A painted cover for the top right of a laboratory instrument's lower cabinet. Sizes in mm: x from the centreline, y from the front corners, z from the floor.

- It stands on a steel deck at z 879, between the tower's side at x 186 and the cabinet's outer side at x 345. The rear is at y 930. The deck itself ends at x 338 and y 926.
- A front cover ends at y 146. Its top is at z 970.6 there and climbs 45 mm per metre to the rear; the two must look like one surface.
- A syringe drive stands on the deck at x 217 to 292, y 149 to 315, up to z 975. It is used from above and from the front.
- The deck has screw holes at x 205 and 298, y 360 and 860, for 4.2 mm tapping screws from below.
- A hand may press anywhere with 50 N. Ethanol is used for wiping.
- 150 a year, with cheap tooling.

Cheap tooling at 150 a year points to polyurethane cast in a soft mould, then painted. The shape is a shell with 4 mm walls, open below and at the front, so it draws straight off its core.

Its top continues the neighbour's slope, from about z 971 to 1,006, and a 10 mm radius softens the outer edge. Gaps of 1 mm part it from the tower and the front cover.

The drive comes up through an 81 mm wide opening, 3 mm clear at both sides and behind. The opening needs no walls of its own because the drive fills it.

The weakest place is the ledge beside the drive, which reaches 46 mm from the outer wall. Even at its front corner, with nothing under it, 50 N × 46 mm on a strip 46 mm wide and 4 mm thick would give 19 MPa, which rigid polyurethane bears.

The ledge wouldn't break, but without a post it would give way too far. The outer wall hangs 3 mm outside the deck's edge, and the nearest screw boss is 213 mm behind the corner. Beside the opening, ledge and wall would form a free angle 171 mm long, which 50 N × 48 mm twists by about 10° at a shear modulus near 750 MPa, so the corner would dip some 8 mm from the twist alone. A plain 14 mm post at x 305, y 160 therefore reaches from the ledge down to the deck, 6 mm clear of the drive. It holds the angle's front end, so the worst load is now midway along the opening. By the same sum that twists the angle about a quarter as much, and the edge dips some 2 mm from that. The ledge's own bending adds about 1.7 mm, taking a strip 46 mm long and 92 mm wide at a Young's modulus near 2,000 MPa, so the edge dips nearly 4 mm in all.

Four 14 mm bosses with 3.4 mm holes, 18 mm deep, take the screws. They and the post stand along the pull.

The part in FreeCAD (millimetres):

```python
"""Side shelf."""

import math

import FreeCAD as App
import Part
from FreeCAD import Vector

Z = Vector(0, 0, 1)


def grid(xs, ys, zs):
    return [Vector(x, y, z) for x in xs for y in ys for z in zs]


SIDE = 345
TOWER = 186
REAR = 930
WALL = 4
PLATE = 2
DECK = 877
SHELF, SHELF_RISE, SHELF_SEAM = 964, 0.045, 146
SHELF_BOSSES = grid((205, 298), (360, 860), [DECK + PLATE])
SHELF_POSTS = grid([305], [160], [DECK + PLATE])  # carries the ledge's front corner beside the drive
WELL = (214, 295, 318)
PILOT = 3.4


def block(xs, ys, zs):
    return Part.makeBox(xs[1] - xs[0], ys[1] - ys[0], zs[1] - zs[0], Vector(xs[0], ys[0], zs[0]))


def drill(shape, points, way, diameter, depth):
    return shape.cut([Part.makeCylinder(diameter / 2, depth, point, way) for point in points])


def shifted(points, by):
    return [point + by for point in points]


def hollow(body, bosses, posts, way):
    """The shell of a body, with bosses for 4.2 mm tapping screws and posts without holes."""
    room = drill(body(WALL), shifted(bosses + posts, -way), way, 14, 250)
    return drill(body(0).cut(room), bosses, way, PILOT, 18)


def shelf(inset):
    """All that lies under the shelf's top, which rises gently to the rear."""
    top, edge = SHELF - 120 * SHELF_RISE - inset, SIDE - inset + 0.5
    radius = 10 - inset
    corner = radius * (1 - math.sqrt(0.5))
    start = Vector(edge, -120, top - radius)
    middle = Vector(edge - corner, -120, top - corner)
    end = Vector(edge - radius, -120, top)
    sides = Part.makePolygon([end, Vector(-400, -120, top), Vector(-400, -120, 700), Vector(edge, -120, 700), start])
    profile = Part.Wire(sides.Edges + [Part.Arc(start, middle, end).toShape()])
    return Part.Face(profile).extrude(Vector(0, 1100, 1100 * SHELF_RISE))


def body(inset):
    return shelf(inset).common(
        block((TOWER + 1 + inset, SIDE - inset), (SHELF_SEAM + 1 - inset, REAR - inset), (DECK + PLATE - inset, 1100))
    )


part = hollow(body, SHELF_BOSSES, SHELF_POSTS, Z)
well = block(WELL[:2], (100, WELL[2]), (900, 1100))
well = well.makeFillet(6, [e for e in well.Edges if e.BoundBox.ZLength > 1])

result = part.cut(well).removeSplitter()
Part.show(result)
```
